Please close the free end of the gantry's boom. All positions count from the boom's axis, looking at the end from outside.

The boom is a tube 400 mm wide and 550 mm high. Rail seats 59.6 mm thick run along its right side. A stop post, 50 mm square, is welded to your piece's inner face, 265 mm right and 85 mm up. It pushes outward with 12 kN when the saddle overruns. The saddle passes 329 mm to the right, so stay inside that.

Fitters need to get a hand into the boom. The opening's cover is 400 mm square, centred 55 mm right and 45 mm down, with M6 screws 180 mm each way from its centre. The boom is also lifted here, with 6 kN, by an M16 eye bolt above the axis; its shank is 27 mm long and its collar 35 mm across. 24 a year.

One thick plate does four jobs: end wall, stop, hatch frame and lifting point. The eye bolt sets the thickness. It screws into the top edge, and its 35 mm collar needs a full seat, so I take 38.1 mm S355 plate. The thread is 32 mm deep, with 11 mm of steel on each side.

The plate is 505 x 560 mm. It stands 3 mm past the tube on the left and 5 mm above and below, as a ledge for the weld. On the right it reaches 302 mm, which backs the stop post out to its far edge at 290 and still clears the saddle. The post's push acts 65 mm outside the tube. Over a 100 mm strip that is 32 MPa.

The hand hole is 260 x 300 mm with 40 mm corners. The cover's M6 threads are blind, 12 mm deep. The outline is cut from plate, and the edges are broken for the fitter's hands.

The part in CadQuery (millimetres):

```python
"""Boom tip."""

import cadquery as cq

T38 = 38.1
EDGE_BREAK = 0.3  # on the cut edges that a hand meets
BOOM_W = 400
PITCH = {3: 0.5, 4: 0.7, 5: 0.8, 6: 1, 8: 1.25, 10: 1.5, 12: 1.75, 14: 2, 16: 2, 18: 1, 20: 2.5, 24: 3}
TIP_W = 505
TIP_H = 560
TIP_T = T38
HATCH_AT = (55, -45)
EYE_X = 0
HATCH_SCREWS = [(x, z) for x in (-180, 180) for z in (-180, 180)]


def blind_hole(d, depth):
    """A blind tapped hole as a solid, with its mouth at the origin, going down."""
    core, drilled = (d - PITCH[d]) / 2, depth + 2 * PITCH[d]
    return (
        cq.Workplane("XZ")
        .polyline([
            (0, 0),
            (d / 2, 0),
            (d / 2, -depth),
            (core, -depth),
            (core, -drilled),
            (0, -drilled - 0.6 * core),
        ])
        .close()
        .revolve(360, (0, 0), (0, 1))
    )


part = (
    cq.Workplane("XY", origin=(-BOOM_W / 2 - 3, 0, 0))
    .box(TIP_W, TIP_H, TIP_T, centered=(False, True, False))
    .edges("|Z")
    .fillet(10)
)

# hand hole
hand_hole = (
    cq.Workplane("XY", origin=(HATCH_AT[0] - 15, HATCH_AT[1], 0))
    .rect(260, 300)
    .extrude(TIP_T)
    .edges("|Z")
    .fillet(40)
)
part = part.cut(hand_hole)
part = part.faces("|Z").edges().chamfer(EDGE_BREAK)

hatch_screw = blind_hole(6, 12)
for x, z in HATCH_SCREWS:
    part = part.cut(hatch_screw.translate((HATCH_AT[0] + x, HATCH_AT[1] + z, TIP_T)))

eye = blind_hole(16, 32).rotate((0, 0, 0), (1, 0, 0), -90)
part = part.cut(eye.translate((EYE_X, TIP_H / 2, TIP_T / 2)))

result = part
```
